- Closes the front half of the space between the two side plates of a robot's camera arm, with a drive unit and plugs inside.
- Datum: the elbow axis, on the right plate's inner face; u along the arm, v rearward, w to the left.
- Plates: 79 mm apart, 58 mm wide, centred on v 7. M3 screws come through both at u 90 and 198, v -15.
- Elbow housing: 84 mm across, round the datum axis. Its 12 mm lead hole faces along the arm at v 0, w 60, and must stay dry.
- Contents reach forward to v -14 and along to u 260, and stay at least 8 mm from the screws' axes. The wrist needs the room beyond u 275.
- A rear cover meets this one at v 7.
- Two rubber cable grips, 9 x 9 mm, sit on that joint in the end wall, at w 24.5 and 54.5.
- A breather with an 8 mm neck is needed.
- Rain; the arm leans 10 to 65° forward. 100 a year.

With 100 a year and a wall that has to fit round a cylinder, printing in PA12 with a coat of paint is the simplest way.

The wall is 2 mm thick. It starts round the elbow housing, runs along the plates' front edge and turns through a 14 mm radius into half an end wall at u 270. Its edges stay 1 mm short of the plates, the housing and the joint line with the rear cover, for foam.

Two 9 mm posts span the space between the plates. They have M3 inserts at both ends, so the screws seat on the posts and the foam gets a fixed squeeze. A small web ties each post to the wall. The posts are 78.9 mm long, because at the full 79 mm they would have no play between the plates, and paint or a print 0.1 mm too long would keep them from sliding in. The screws then draw the plates onto them. A print isn't that exact, so the posts are printed 80 mm long, and 0.55 mm is dressed off each end before the inserts go in. The ends stay unpainted.

The end wall has half of each cable grip's notch; the rear cover has the rest. The breather's hole is at u 115. A 3 mm weep hole sits close to the elbow, at u 41, where water collects in front of the housing. What gathers behind the housing stays there until the arm leans past 54°, and then runs forward across the lead hole. The cover can't keep that hole dry, so it must be filled with sealant round its leads.

The part in build123d (millimetres):

```python
"""Link front cover. x is u and y is v; z runs to the right, against w, and the right plate's inner face is at z -13."""

import math
from types import SimpleNamespace
from build123d import *

X = Vector(1, 0, 0)
Y = Vector(0, 1, 0)


def sin(degrees):
    return math.sin(math.radians(degrees))


def cos(degrees):
    return math.cos(math.radians(degrees))


def bolt_circle(d, count, start=0):
    return [(d / 2 * cos(start + 360 * k / count), d / 2 * sin(start + 360 * k / count)) for k in range(count)]


def shifted(points, by):
    return [(x + by[0], y + by[1]) for x, y in points]


GROOVE_W = 9
GROOVE_DEPTH = 9
RIM_GAP = 1
OUTPUT_Y = 52.5
UPPER_L = 300
ELBOW = SimpleNamespace(  # hollow strain wave unit 17 and frameless motor 60 x 10
    flange=84, flange_t=7, flange_holes=bolt_circle(74, 12), body=64, seat=-20, body_end=-48.5, input_end=-55.5, bore=19, shaft=24,
    output=54, output_holes=bolt_circle(40, 12, 15), output_m=3, input=32, input_holes=bolt_circle(25.5, 6),
    motor=60, motor_front=-54.5, winding=4.5, air_gap=43, rotor_bore=33, hub_l=12)
JOINT_REAR = -92
CAP_WALL = 2
WEEP_D = 3
LINK_T = 3.42
UPPER_W = 58
UPPER_OFFSET = 7  # of the side plates' middle, toward the back
LINK_COVER_END, LINK_COVER_R, LINK_GRIP_Y = 270, 14, 15
LINK_WEEP = (41, -40)  # (u, z): lower than the elbow's lead hole at every lean
LINK_COVER_SCREWS = {side: [(u, UPPER_OFFSET + side * (UPPER_W / 2 - 7)) for u in (90, 198)] for side in (-1, 1)}  # front and back
POST_PLAY = 0.1  # between the plates; the posts are printed 80 long, and their ends dressed to this and left unpainted
BREATHER_HOLE = 8
LINK_BREATHER = (115, -40)
RIGHT_PLATE_Z, LEFT_PLATE_Z = ELBOW.seat + ELBOW.flange_t, JOINT_REAR - LINK_T


def frame(origin, z, x=None):
    """A plane at origin that looks along z; its x is as near to the given one as it can be."""
    z = Vector(z).normalized()
    x = Vector(x) if x is not None else (X if abs(z.X) < 0.7 else Y)
    return Plane(Vector(origin), x_dir=x - z * x.dot(z), z_dir=z)


def disc(d, z0, z1, at=((0, 0),), mode=Mode.ADD, plane=Plane.XY):
    with BuildSketch(plane.offset(min(z0, z1))) as outline:
        with Locations(*at):
            Circle(d / 2)
    extrude(outline.sketch, amount=abs(z1 - z0), dir=plane.z_dir, mode=mode)


def bore(d, z0, z1, at=((0, 0),), plane=Plane.XY):
    disc(d, z0, z1, at, Mode.SUBTRACT, plane)


def slab(length, width, z0, z1, radius=0, at=((0, 0),), mode=Mode.ADD, plane=Plane.XY):
    with BuildSketch(plane.offset(min(z0, z1))) as outline:
        with Locations(*at):
            RectangleRounded(length, width, radius) if radius else Rectangle(length, width)
    extrude(outline.sketch, amount=abs(z1 - z0), dir=plane.z_dir, mode=mode)


def link_wall(side, gap):
    """The front (-1) or back (1) half of the wall round the upper link's room, this far short of plates, elbow and the other half."""
    with BuildPart() as wall:
        for inset, mode in ((0, Mode.ADD), (CAP_WALL, Mode.SUBTRACT)):
            slab(2 * (LINK_COVER_END - inset), UPPER_W - 2 * inset, JOINT_REAR + gap, RIGHT_PLATE_Z - gap, LINK_COVER_R - inset, [(0, UPPER_OFFSET)], mode)
        split(bisect_by=Plane.YZ)
        split(bisect_by=frame((0, UPPER_OFFSET + side * max(gap, 0), 0), side * Y))
        bore(ELBOW.flange + 2 * gap, LEFT_PLATE_Z, 0)
        slab(GROOVE_W, GROOVE_DEPTH, 0, UPPER_L, 0, [(UPPER_OFFSET, y - OUTPUT_Y) for y in (-LINK_GRIP_Y, LINK_GRIP_Y)], Mode.SUBTRACT, Plane.YZ)  # for the cable grips
    return wall.part


side = -1

with BuildPart() as cover:
    add(link_wall(side, RIM_GAP))
    disc(9, JOINT_REAR + POST_PLAY / 2, RIGHT_PLATE_Z - POST_PLAY / 2, LINK_COVER_SCREWS[side])
    slab(4, 4, JOINT_REAR + RIM_GAP, RIGHT_PLATE_Z - RIM_GAP, 0, shifted(LINK_COVER_SCREWS[side], (0, 4 * side)))
    for z in (JOINT_REAR, RIGHT_PLATE_Z - 7):
        bore(4, z, z + 7, LINK_COVER_SCREWS[side])
    if side < 0:
        bore(BREATHER_HOLE, 0, UPPER_W, [LINK_BREATHER], Plane.XZ)
        bore(WEEP_D, 0, UPPER_W, [LINK_WEEP], Plane.XZ)

result = cover.part
```
